In each large joint of a robot arm this part carries the turning side: it takes torque from the gear's flexible cup and hands it to the next link, with peaks of 200 N m, and 120 are needed a year. From the face that meets the link, whose pilot bore is Ø26, a Ø60 lip seal runs within the first 10 mm, a 50 × 80 × 13 crossed roller bearing follows, then a 4 mm clamp ring and the cup's 6 mm boss, both bored Ø24. Cup and link each use eight M6 on Ø36, from opposite sides, the link also has a Ø4 dowel on Ø51 at 22.5° from a screw, and a Ø18 tube for the wiring must be held on the axis with a 15 mm way through.

Everything here is concentric, so it is one turned piece. C45 suits the seal's running land and threads that are loaded from both ends.

The Ø60 land is 10 mm long, and its step down to Ø50 is the bearing's shoulder. The bearing seat is 12.85 mm long, 0.15 short of the race, so the clamp ring presses on the race and not on the flange. A Ø23.96 nose behind it centres ring and cup.

The eight M6 threads run right through. The cup's screws enter from behind and the link's from the front, which saves a second circle. At 200 N m each passes 200 / (8 × 0.018) = 1390 N. With an estimated 13 kN of preload and friction of 0.15, the face holds 8 × 13,000 × 0.15 × 0.018 = 281 N m. The tube sits in a socket 22 mm deep.

The part in FreeCAD (millimetres):

```python
"""Large output flange; z runs from the link toward the cup, and the face that meets the link lies at z = -1."""

import FreeCAD as App
import Part
from FreeCAD import Vector


class Bolts:
    """A circle of screws or pins: how many, on what diameter, their size and length, and the angle of the first."""

    def __init__(self, count, pcd, d, length, phase=0):
        self.count, self.pcd, self.d, self.length, self.phase = count, pcd, d, length, phase

    def at(self, z, from_below=False):
        seat = App.Placement(Vector(self.pcd / 2, 0, z), App.Rotation(Vector(1, 0, 0), 180 * from_below))
        return [App.Placement(Vector(), App.Rotation(Vector(0, 0, 1), self.phase + 360 * k / self.count)) * seat for k in range(self.count)]


PILOT_PLAY = 0.04  # off the shaft of every pilot
LEAD_IN = 0.5
EDGE = 0.3
SEAM = 1  # gap at every turning seam
RACE_Z = 9  # front of the crossed roller bearing
NIP = 0.15  # left under the seal ring and the clamp ring, so that both clamp a main bearing that is up to 0.12 under its width
PILOT_H = 3

# J1 to J3: size 25 gear, RB5013 main bearing, 6805 motor bearings, 6703 on the wire tube, 4 mm2 cores
seal_id = 60
race_id, race_w = 50, 13
pilot_d, nose_d = 26, 24
tube_od, tube_id = 18, 15
out_screws = Bolts(8, 36, 6, 20)
dowel = Bolts(1, 51, 4, 10, 22.5)
clamp_t, boss_t = 4, 6
race_end = RACE_Z + race_w
cup_z = race_end + clamp_t


def half_section(*points):
    """The face to revolve about Z, through (diameter, z) or (diameter, z, chamfer)."""
    ends = []
    for k, (d, z, *corner) in enumerate(points):
        here = Vector(d / 2, 0, z)
        if not corner:
            ends.append(here)
            continue
        for beside in (points[k - 1], points[(k + 1) % len(points)]):
            along = (Vector(beside[0] / 2, 0, beside[1]) - here).normalize()
            ends.append(here + along * corner[0])
    return Part.Face(Part.makePolygon(ends + ends[:1]))


def spun(*points):
    return half_section(*points).revolve(Vector(0, 0, 0), Vector(0, 0, 1), 360)


def plain_hole(d, depth):
    """Holes start at z = 0 and run down."""
    return Part.makeCylinder(d / 2, depth, Vector(0, 0, -depth))


def drilled_hole(d, depth):
    return spun((0, 0), (d, 0), (d, -depth), (0, -depth - 0.3 * d))


def cut(part, tool, places):
    return part.cut([tool.transformed(place.toMatrix()) for place in places])


pilot, nose, socket = pilot_d - PILOT_PLAY, nose_d - PILOT_PLAY, tube_od + PILOT_PLAY
front, rear = -SEAM - PILOT_H, cup_z + boss_t - 1

p = spun((tube_id, front, LEAD_IN), (pilot, front, LEAD_IN), (pilot, -SEAM), (seal_id, -SEAM, LEAD_IN), (seal_id, RACE_Z, EDGE), (race_id, RACE_Z),
         (race_id, race_end - NIP, LEAD_IN), (nose, race_end - NIP), (nose, rear, LEAD_IN), (socket, rear, EDGE), (socket, RACE_Z), (tube_id, RACE_Z))
p = cut(p, plain_hole(out_screws.d, race_end + SEAM), out_screws.at(race_end))
p = cut(p, drilled_hole(dowel.d, dowel.length / 2 + 1.5), dowel.at(-SEAM, from_below=True))

result = p
Part.show(result)
```
